- Wipes paper dust off the barrel of an air slide ahead of the table's bearings; one at each end of the table, 4,000 a year.
- Datum: barrel centreline and mounting face. Surface to wipe: flat at 29.5 mm height to ±9.5 mm, mostly a steel band, then sloping to 24 mm at ±28 mm.
- The table's underside runs 0.8 mm above that surface.
- Seat: a groove in the table, 3 mm wide along the travel with round ends; 60 mm across up to 29 mm height, and 40 mm across up to 32.5 mm.
- Both directions of travel, up to 1 m/s, with greased surfaces.
- Drag should be a few newtons, as the air thrust can be low.
- 0 to 50 °C; replaceable by hand with the table off.

Grease and wiping point to NBR, moulded in one piece with its lip. A solid block pressed into the groove would have nowhere to spread. So the back is only 2.4 mm thick in the 3 mm groove, and up to six round ribs of 3.5 mm, 10 mm apart, are squeezed to hold it. It pulls out by hand.

The lip follows the flat and both slopes and overlaps the surface by 0.3 mm. To keep drag low it must fold, not compress. It is therefore 0.8 mm thick and begins 0.7 mm inside the groove, which makes it 1.8 mm long in a gap of 0.8 mm. Its tip is bevelled on both sides to 0.3 mm, so it wipes the same either way. I expect 4 to 7 N for the pair, to be tested.

The part in FreeCAD (millimetres):

```python
"""Scraper. Its lip wipes the band and both slopes, ahead of the bearing strips."""

from math import atan2, degrees, radians, tan
import FreeCAD as App
import Part
from FreeCAD import Vector

ridge_x, ridge_z = 9.5, 29.5
shoulder_x, shoulder_z = 28, 24
roof_angle = degrees(atan2(ridge_z - shoulder_z, shoulder_x - ridge_x))
table_w = 69
table_z = 40.5
table_gap = 0.8
scraper_t = 3
scraper_lip = 0.8
scraper_steps = [(40, 32.5), (60, 29)]  # width and top of its back, stepped like the groove in the table
scraper_wipe, scraper_squeeze = 0.3, 0.5
scraper_back, scraper_ribs, scraper_rib_pitch = 2.4, 6, 10  # only the ribs are squeezed, and the groove has room for them to spread
scraper_tip, scraper_bevel, scraper_relief = 0.3, 0.5, 0.7  # the lip is bevelled and begins inside the groove, so that it folds over lightly


def both_sides(half):
    """A symmetric outline from its right half, listed from the bottom up."""
    return [*half, *((-x, z) for x, z in reversed(half))]


def roof(x):
    """Height of the barrel's top at x."""
    return min(ridge_z, max(shoulder_z, ridge_z - (abs(x) - ridge_x) * tan(radians(roof_angle))))


def slot(width, height):
    """A face in XY with round ends, centred on the origin."""
    r = height / 2
    x = width / 2 - r
    return Part.Face(Part.Wire([
        Part.LineSegment(Vector(-x, -r, 0), Vector(x, -r, 0)).toShape(),
        Part.Arc(Vector(x, -r, 0), Vector(x + r, 0, 0), Vector(x, r, 0)).toShape(),
        Part.LineSegment(Vector(x, r, 0), Vector(-x, r, 0)).toShape(),
        Part.Arc(Vector(-x, r, 0), Vector(-x - r, 0, 0), Vector(-x, -r, 0)).toShape(),
    ]))


table_outline = both_sides([(ridge_x, ridge_z + table_gap), (shoulder_x, shoulder_z + table_gap), (table_w / 2, shoulder_z + table_gap), (table_w / 2, table_z)])

back = []
for width, z in scraper_steps:
    back.append(slot(width, scraper_back).extrude(Vector(0, 0, z)))
    for i in range(scraper_ribs):
        x = (i - (scraper_ribs - 1) / 2) * scraper_rib_pitch
        if abs(x) < width / 2:  # the upper step is too narrow for the outer ribs
            back.append(Part.makeCylinder((scraper_t + scraper_squeeze) / 2, z, Vector(x, 0, 0)))
scraper = back[0].multiFuse(back[1:]).removeSplitter()

points = [Vector(x, -scraper_t, z + scraper_relief) for x, z in both_sides([(table_w / 2, -scraper_relief), *table_outline[2::-1]])]
below = Part.Face(Part.makePolygon(points + points[:1])).extrude(Vector(0, 2 * scraper_t, 0))
scraper = scraper.cut(below)

sections = []
for x in (-shoulder_x, -ridge_x, ridge_x, shoulder_x):
    points = [Vector(x, y, roof(x) + z) for y, z in both_sides([(scraper_tip / 2, -scraper_wipe), (scraper_lip / 2, scraper_bevel - scraper_wipe), (scraper_lip / 2, table_gap + scraper_relief)])]
    sections.append(Part.makePolygon(points + points[:1]))
lip = Part.makeLoft(sections, True, True)

result = scraper.fuse(lip).removeSplitter()
Part.show(result)
```
